- Travels with a carriage and trips three inductive sensors on a fixed beam: two end limits and a home switch.
- Along the beam, the limits stand at -1,400 and +1,445 mm and home at -1,310 mm. The carriage's middle meets its buffers at -1,370 and +1,503 mm.
- The sensors are 12 mm across, face up, and sense at 4 mm. Their centres lie 16 mm in front of the carriage plate's front edge, and their faces 62 mm below its top.
- The plate is 30 mm thick and can be tapped in that edge.
- The carriage needs 107 mm to stop. A limit must trip before that and stay on; home must stay on until the far buffer touches.
- 60 a year, in oil mist.

Home decides the length. With the flag centred 42 mm toward the far end of the carriage, home trips 212 mm before the far buffer. A 220 mm flag still covers it there, with 8 mm to spare. The same flag trips the limits 122 and 126 mm before their buffers, more than the 107 mm needed to stop.

I make it of steel, because aluminium would shorten the sensors' range. It is 2.66 mm DC01, cut by laser and bent once. The lower leg reaches 26 mm out, 4 mm past the sensors' far edge, and passes 2 mm above their faces, half their range.

Above the bend only an 85 mm wide tab goes up to the plate, with two 5.5 mm holes 50 mm apart for M5 screws. A strip about 17 mm high stiffens the long leg on both sides. Zinc plating protects it.

CAD program (CadQuery, mm):

```python
"""Sensor flag."""

import cadquery as cq

CLEAR = {4: 4.5, 5: 5.5, 6: 6.6, 8: 9, 10: 11, 12: 13.5, 16: 17.5, 20: 22}
SHEET_T, SHEET_R = 2.66, 3  # light brackets and their bend radius
COLUMN_L = 1627
BASE_TOP = 85.5
CAP_T = 22
SADDLE_T = 15.5
CAP_Z = BASE_TOP + COLUMN_L
BEAM_H = 180
BEAM_Z = CAP_Z + CAP_T + SADDLE_T
BEAM_TOP = BEAM_Z + BEAM_H
PAD_T = 12
PAD_TOP = BEAM_TOP + PAD_T
X_GUIDE = dict(w=28, h=26, waist=20.5, pitch=80, screw=8, hole=9, head=14, sink=12, length=3440,
               top=45, gap=6, block_w=60, block_l=120.4, steel_l=93, holes=(60, 40), deep=10)
SENSOR_GAP = 2
X_SENSOR_TOP = 1955
DECK_T = 30
DECK_Z = PAD_TOP + X_GUIDE["top"] + DECK_T
FLAG_TAB = 85
FLAG_W = 26
FLAG_SCREWS = (-25, 25)
FLAG_L, FLAG_WEB = 220, 16  # trips each limit 120 before its buffer, and covers it from there on
FLAG_Z = X_SENSOR_TOP + SENSOR_GAP + SHEET_T / 2 - DECK_Z
FLAG_BOTTOM = FLAG_Z - SHEET_T / 2
FLAG_PROFILE = [
    (-FLAG_W, FLAG_BOTTOM),
    (0, FLAG_BOTTOM),
    (0, -4),
    (-SHEET_T, -4),
    (-SHEET_T, FLAG_BOTTOM + SHEET_T),
    (-FLAG_W, FLAG_BOTTOM + SHEET_T),
]

flag = (
    cq.Workplane("YZ")
    .polyline(FLAG_PROFILE)
    .close()
    .extrude(FLAG_L / 2, both=True)
    .edges(cq.selectors.NearestToPointSelector((0, -SHEET_T, FLAG_BOTTOM + SHEET_T)))
    .fillet(SHEET_R)
    .faces("<Z")
    .edges(">Y")
    .fillet(SHEET_R + SHEET_T)
)

corners = (
    cq.Workplane("XY", origin=(0, 0, FLAG_Z + FLAG_WEB))
    .pushPoints([(way * (FLAG_L + FLAG_TAB) / 2, 0) for way in (-1, 1)])
    .box(FLAG_L, FLAG_W, -FLAG_Z, centered=(True, True, False))
)

screw_holes = (
    cq.Workplane("XZ", origin=(0, 0, -DECK_T / 2))
    .pushPoints([(x, 0) for x in FLAG_SCREWS])
    .circle(CLEAR[5] / 2)
    .extrude(SHEET_T)
)

result = flag.cut(corners).cut(screw_holes)
```
